Levelling rods keep a robot's gripper upright. At the turret and at the wrist, a rod's eye hangs on a pin that is held on one side only.

Datum: the back face of the cast boss that holds the pin.
- Boss: 84 mm long, 42 mm bore, four M6 threads on a 64 mm circle in the back face.
- Two bearings 32007 (35 x 62 x 18) from 98 to 134 mm, in the eye. Their abutment may be 41 mm across at most for the first 4 mm.
- A lip seal for 42 mm, its lip at 90.5 mm.
- An M30 x 1.5 locknut, 7 mm thick, from 134 mm.

The rod pulls or pushes with 15 kN, doubled in an emergency stop. The pin must come out again after years in dust. The yearly need is 120.

An overhung pin is worst loaded at the boss's mouth, 32 mm from the middle of the eye. There 30 kN give 960 N m, and 41.96 mm of diameter turn that into 132 MPa. At the step down to the bearings the lever is 18 mm and the diameter 34.98 mm, for 129 MPa. The two sections are about equally loaded. Heat-treated 42CrMo4 bears this with reserve; the pin is turned from bar, and its bearing seat is ground.

The thick part fills the whole boss and runs on under the seal. Its last 4 mm before the bearings are cut down to 41 mm for the cage.

A flange 80 mm across and 9 mm thick, with four M6 screws, holds the pin in the boss. For removal there is an M10 thread in the middle of the head, which takes a puller. The head has a 44 mm step round that thread.

The part in CadQuery (millimetres):

```python
"""Long rod pin. The boss's back face is z = 0: the head stands on it toward +Z, and the brief's distances run toward -Z."""

import cadquery as cq

EDGE = 0.5
PLAY = 0.04  # off the shaft of a slip fit
PITCH = {3: 0.5, 4: 0.7, 5: 0.8, 6: 1, 8: 1.25, 10: 1.5, 12: 1.75, 16: 2, 20: 2.5, 24: 3}
CLEARANCE = {3: 3.4, 4: 4.5, 5: 5.5, 6: 6.6, 8: 9, 10: 11, 12: 13.5, 16: 17.5, 20: 22}
ROD_EYE_HALF = 21
LONG_BOSS = 84

# 32007, KM6
BORE = 35
WIDTH = 18
SHOULDER_D = 41
RELIEF = 4
SLEEVE = 42
COVER_T = 9
THREAD = 30
THREAD_PITCH = 1.5
NUT_T = 7

RUN_OUT = 3  # pitches drilled under a blind thread

ROD_GAP = 2
ROD_SET_OFF = ROD_GAP + COVER_T + ROD_EYE_HALF  # from a pin's boss to the middle of its rod
PIN_HEAD_PCD = 64
ROD_PIN_HEAD = [(80, 9), (44, 22)]

shoulder = LONG_BOSS + ROD_SET_OFF - WIDTH
nut_at = shoulder + 2 * WIDTH
tip = -nut_at - NUT_T - 2
run_out = -nut_at + 2.5 * THREAD_PITCH

thread_r = THREAD / 2
seat_r = (BORE - PLAY / 2) / 2
shoulder_r = SHOULDER_D / 2
land_r = (SLEEVE - PLAY) / 2
(flange_d, flange_top), (boss_d, top) = ROD_PIN_HEAD
flange_r, boss_r = flange_d / 2, boss_d / 2

# A body of revolution about Z, its square outer edges chamfered
body = (
    cq.Workplane("XZ")
    .polyline([
        (0, tip),
        (thread_r - 1.3, tip),
        (thread_r, tip + 1.3),
        (thread_r, run_out),
        (seat_r - EDGE, run_out),
        (seat_r, run_out + EDGE),
        (seat_r, -shoulder),
        # from a cone's face, under its cage, up to the seal's land
        (shoulder_r - EDGE, -shoulder),
        (shoulder_r, -shoulder + EDGE),
        (shoulder_r, -shoulder + RELIEF),
        (land_r, -shoulder + RELIEF + 2),
        (land_r, 0),
        (flange_r - EDGE, 0),
        (flange_r, EDGE),
        (flange_r, flange_top - EDGE),
        (flange_r - EDGE, flange_top),
        (boss_r, flange_top),
        (boss_r, top - EDGE),
        (boss_r - EDGE, top),
        (0, top),
    ])
    .close()
    .revolve(360, (0, 0), (0, 1))
)

# Head screws
body = (
    body.copyWorkplane(cq.Workplane("XY", origin=(0, 0, flange_top)))
    .polarArray(PIN_HEAD_PCD / 2, 45, 360, 4)
    .hole(CLEARANCE[6], flange_top + 1)
)

# A stepped head has a thread in its middle, to draw the shaft by.
d, depth = 10, 14
core, floor = d - PITCH[d], -depth - RUN_OUT * PITCH[d]
puller = (
    cq.Workplane("XZ", origin=(0, 0, top))
    .polyline([
        (0, 4),
        (d / 2, 4),
        (d / 2, -depth),
        (core / 2, -depth),
        (core / 2, floor),
        (0, floor - 0.3 * core),
    ])
    .close()
    .revolve(360, (0, 0), (0, 1))
)

result = body.cut(puller)
```
